Along each glove finger a soft air tube has to stay tied to the flat strip below it. This part makes one such tie. From the strip's underside, the tube's axis is 14 mm up. Its neck is 11 mm across and 9 long, between folds 20 across. The strip's pad is 2 thick and has two rails 17.8 apart. Their lips leave 15.4 between them, with undersides 3.7 mm up and 6 long, and tops 5.6 up with a 0.6 bevel toward the gap. Stops on the pad leave 9.2 mm along the finger. When the finger curls fully, the tube lifts with up to 14 N. The tie is fitted from above with the tube in place, and must come off again for repair. At 26 to a glove, that's 520,000 a year.

At half a million a year it has to be one moulding that snaps on without a tool. ABS is springy and tough enough for two legs that pass the rails.

The body is 15 mm wide and 9 long, and its hooks are 17.4 wide. Each leg springs in by 1 mm to pass a lip, and squeezing the legs releases it. At 14 N the hooks bear with 14 / (2 × 1 × 6) = 1.2 MPa.

The neck's seat is 11.1 mm, so it guides the tube without pinching it. The mouth below narrows to 9.6, which keeps the clip on the tube until it is pushed home. The top lies 24.5 mm up, half a millimetre above the folds, so it takes knocks first while the finger is straight. In a full curl the folds stand about 2 mm proud of a line from clip to clip, and take them. The piece is drawn along the finger, and the top is cored out behind a 1.1 mm wall.

The model, in CadQuery:

```python
"""Clip. Straddles a neck and seals nothing. Its legs spring in to pass the strip's rails; squeezed again, it lifts off."""

import math
import cadquery as cq

SLIM_DRAFT = 0.6
CLIP_L = 9
CLIP_W = 15
TOP_H = 24.5
AXIS_H = 14
CLIP_WALL = 1.1
NECK_D = 11
SEAT_D, LEAD_IN, THROAT = NECK_D + 0.1, 0.3, NECK_D - 1.4
PAD_T = 2
FOOT_W = 17.4
FOOT_T = 1.5


def tan(angle):
    return math.tan(math.radians(angle))


def pin(mouth, along, d, length, draft=SLIM_DRAFT):
    """A cored hole or a drafted round, d across at its mouth and narrower further on."""
    return cq.Solid.makeCone(d / 2, d / 2 - length * tan(draft), length, cq.Vector(*mouth), cq.Vector(*along))


def across(y, facing=-1):
    """The plane square to the finger at y; it faces the wrist (-1) or the fingertip (1)."""
    return cq.Workplane(cq.Plane(origin=(0, y, 0), xDir=(-facing, 0, 0), normal=(0, facing, 0)))


def clip_body(y):
    section = cq.Sketch().rect(CLIP_W, TOP_H - PAD_T).vertices(">Y").fillet(0.8)
    return across(y, 1).center(0, (PAD_T + TOP_H) / 2).placeSketch(section).extrude(CLIP_L, taper=SLIM_DRAFT)


def foot():
    """Two hooks that lie under the lips of the strip's rails, with a lead-in below."""
    hooks = cq.Sketch().rect(FOOT_W, FOOT_T).vertices("<Y").chamfer(0.8)
    return across(-CLIP_L / 2, 1).center(0, PAD_T + FOOT_T / 2).placeSketch(hooks).extrude(CLIP_L, taper=SLIM_DRAFT)


def clip_pocket(y, waist=4.4):
    """The hollow above a neck's seat."""
    bottom, top, depth = AXIS_H + waist, TOP_H - CLIP_WALL, CLIP_L - CLIP_WALL
    return (
        across(y)
        .center(0, (bottom + top) / 2)
        .rect(CLIP_W - 2 * CLIP_WALL, top - bottom)
        .extrude(depth, taper=SLIM_DRAFT)
        .cut(cq.Workplane(obj=pin((0, y, AXIS_H), (0, -1, 0), NECK_D + 2 * CLIP_WALL, depth, -SLIM_DRAFT)))
    )


rear, throat_z = -CLIP_L / 2, AXIS_H - 4

# The throat between the legs, and the wider room below it, whose slopes run on into the throat
throat = across(-rear).center(0, AXIS_H / 2).rect(THROAT, AXIS_H).extrude(CLIP_L, taper=SLIM_DRAFT)
room_x = CLIP_W / 2 - 1.3
slope_x = THROAT / 2 - (AXIS_H - throat_z) * (room_x - THROAT / 2) / 2.5
room = (
    across(-rear)
    .polyline([
        (-room_x, 0),
        (room_x, 0),
        (room_x, throat_z - 2.5),
        (slope_x, AXIS_H),
        (-slope_x, AXIS_H),
        (-room_x, throat_z - 2.5),
    ])
    .close()
    .extrude(CLIP_L, taper=SLIM_DRAFT)
)

# The neck's seat with its lead-in at the front
mouth, along = (0, -rear, AXIS_H), (0, -1, 0)
lead_in = cq.Solid.makeCone(SEAT_D / 2 + LEAD_IN, SEAT_D / 2, LEAD_IN, cq.Vector(*mouth), cq.Vector(*along))
seat = pin(mouth, along, SEAT_D + 0.15, CLIP_L)

result = (
    clip_body(rear)
    .union(foot())
    .cut(clip_pocket(-rear))
    .cut(throat)
    .cut(room)
    .cut(cq.Workplane(obj=seat))
    .cut(cq.Workplane(obj=lead_in))
)
```
